In a robot's forearm a long drive tube turns the input of a hollow strain wave reducer, and this hub joins the two. Measured back from the reducer's input face: that face is 32 mm across, on a flange 6.6 mm thick, with six M3 threads, 4.5 mm deep, on a 25.5 mm circle. The tube, 28 mm outside and 22.5 mm inside, ends at 8 mm; three M4 set screws point inward through its wall at 15 mm, midway between the M3 threads. A 16 mm shaft runs through the middle at another speed. The hub passes 0.6 N m at up to 4,600 rpm, in a room 58 mm across, and 400 are needed each year.

Speed makes running true more important than torque, so both ends locate on diameters. A shallow recess fits over the reducer's 32 mm flange, and a 22.48 mm spigot enters the tube, which butts against the hub's 36 mm flange.

The M3 circle lies just outside the spigot, where screw heads would foul it. I therefore run their counterbores on along the spigot as grooves. A key reaches the heads before the tube goes on, and the tube then covers them. The three set screws land on the full spigot between the grooves.

The 17 mm bore leaves 0.5 mm round the inner shaft. Behind the heads, 4 mm of metal lets an M3 × 8 screw use 4 mm of the reducer's thread. All diameters are turned from C45 bar, which takes the set screws' points without wearing loose; the six clearance holes are drilled afterwards. The counterbores and their grooves are milled with an end mill, as their centres lie 1.5 mm outside the spigot and a drill would run off it.

The model, in FreeCAD:

```python
"""A4 input hub. The reducer's input face is z = 0, and the tube lies toward -z: what the brief measures back is negative here."""

import math
import FreeCAD as App
import Part
from FreeCAD import Vector

Z = Vector(0, 0, 1)


def polar(radius, angle):
    return radius * math.cos(math.radians(angle)), radius * math.sin(math.radians(angle))


def ring(pcd, count, start=0):
    return [polar(pcd / 2, start + 360 * k / count) for k in range(count)]


CLEARANCE = {3: 3.4}
COUNTERBORE = {3: 6.5}
A4_INPUT_HUB = [(8.5, -22), (11.24, -22), (11.24, -8), (18, -8), (18, 2.5), (16.01, 2.5), (16.01, 0), (8.5, 0)]
A4_INPUT_SCREWS = ring(25.5, 6)


def broken(profile, edge=0.4):
    """A turned outline of (radius, z) with its square outside corners chamfered."""
    points = [Vector(r, z, 0) for r, z in profile]
    sense = sum(a.cross(b).z for a, b in zip(points, points[1:] + points[:1]))
    out = []
    for a, b, c in zip(points[-1:] + points, points, points[1:] + points[:1]):
        u, v = b - a, c - b
        size = min(edge, round(0.3 * min(u.Length, v.Length), 1))
        if size >= 0.2 and b.x > 2.9 and abs(u.dot(v)) < 1e-6 and u.cross(v).z * sense > 0:
            u.normalize()
            v.normalize()
            out += [b - u * size, b + v * size]
        else:
            out.append(b)
    return [(round(p.x, 3), round(p.y, 3)) for p in out]


def turned(profile):
    """Revolves an outline of (radius, z) about the z axis."""
    points = [Vector(r, 0, z) for r, z in profile]
    face = Part.Face(Part.makePolygon(points + points[:1]))
    return face.revolve(Vector(0, 0, 0), Z, 360)


def cleared(piece, spots, d, z, grip, sink):
    """Clearance holes, with their counterbores."""
    # heads bear on z, from below; the thread starts grip above
    holes = []
    for x, y in spots:
        base = Vector(x, y, z - sink)
        holes.append(Part.makeCylinder(CLEARANCE[d] / 2, sink + grip, base))
        holes.append(Part.makeCylinder(COUNTERBORE[d] / 2, sink, base))
    return piece.cut(holes)


hub = turned(broken(A4_INPUT_HUB))
hub = cleared(hub, A4_INPUT_SCREWS, d=3, z=-4, grip=4, sink=18)

result = hub.removeSplitter()
Part.show(result)
```
